Two hinges carry a sheet-steel cover of about 11 N on upright 3 mm pins, and this is the half that swings with the cover, through as much as 271 degrees. Seen from the pin's axis with the cover shut, the cover's side flange has its outer face 3.1 to the right and is flat from 3.5 to 11.8 in front; the fixed half holds the pin tight in two knuckles that reach 3.4 out and stand 10.6 apart. With the cover's weight 223 mm out and the hinges 122 apart, each is pulled or pushed with 20 N, indoors, and 4,000 leaves are used a year.

The pin is tight in the fixed half, so this half must turn on it. Its knuckle has a 3.2 mm bore, 0.2 over the pin, and is 10 wide, which leaves 0.3 mm at each side between the fixed knuckles.

The leaf is a strip of 1.5 mm S235, stamped and curled on a multi-slide. At 4,000 a year that tool pays, and it makes a 250 degree curl that a press brake can't close. The inside radius of 1.6 is just over the thickness. Pulling the curl open takes little out of it: 20 N x 2.35 mm / 3.75 mm³ = 13 MPa.

In front of the knuckle the strip widens to 21 mm and covers the flat of the flange from its edge to the start of its bend, 8.3 mm, as a weld face. The wide part begins 3.5 mm from the axis, so it swings clear of the fixed knuckles, which reach 3.4. The leaf is powder coated with the cover, but the knuckle stays bare to keep its play.

The part in CadQuery (millimetres):

```python
"""Cover leaf, with the cover shut. The pin's axis is Y, which points up; X points right and Z to the front."""

import math

import cadquery as cq

COVER_T = 1.2
COVER_R = 1
HINGE_FLANGE = 10.5
HINGE_W = 21
LEAF_T = 1.5
KNUCKLE_BORE = 3.2
KNUCKLE_W = 10
CURL = 250
HINGE_DEPTH = 14
CURL_END = 1.6

r = (KNUCKLE_BORE + LEAF_T) / 2
shoulder = HINGE_DEPTH - HINGE_FLANGE
top = HINGE_DEPTH - COVER_T - COVER_R
r_in = r - LEAF_T / 2
r_out = r + LEAF_T / 2


def on_curl(radius, angle, tail=0):
    """Point on the clockwise curl, moved on along its tangent by tail."""
    a = math.radians(-angle)
    return (
        radius * math.cos(a) + tail * math.sin(a),
        radius * math.sin(a) - tail * math.cos(a),
    )


leaf = (
    cq.Workplane("XZ")
    .moveTo(r_out, top)
    .lineTo(r_out, 0)
    .threePointArc(on_curl(r_out, CURL / 2), on_curl(r_out, CURL))
    .lineTo(*on_curl(r_out, CURL, CURL_END))
    .lineTo(*on_curl(r_in, CURL, CURL_END))
    .lineTo(*on_curl(r_in, CURL))
    .threePointArc(on_curl(r_in, CURL / 2), (r_in, 0))
    .lineTo(r_in, top)
    .close()
    .extrude(HINGE_W / 2, both=True)
)
notches = (
    cq.Workplane("XY", origin=(0, 0, shoulder))
    .pushPoints([(0, s * (KNUCKLE_W + HINGE_W) / 2) for s in (1, -1)])
    .rect(10, HINGE_W)
    .extrude(-10)
)

result = leaf.cut(notches)
```
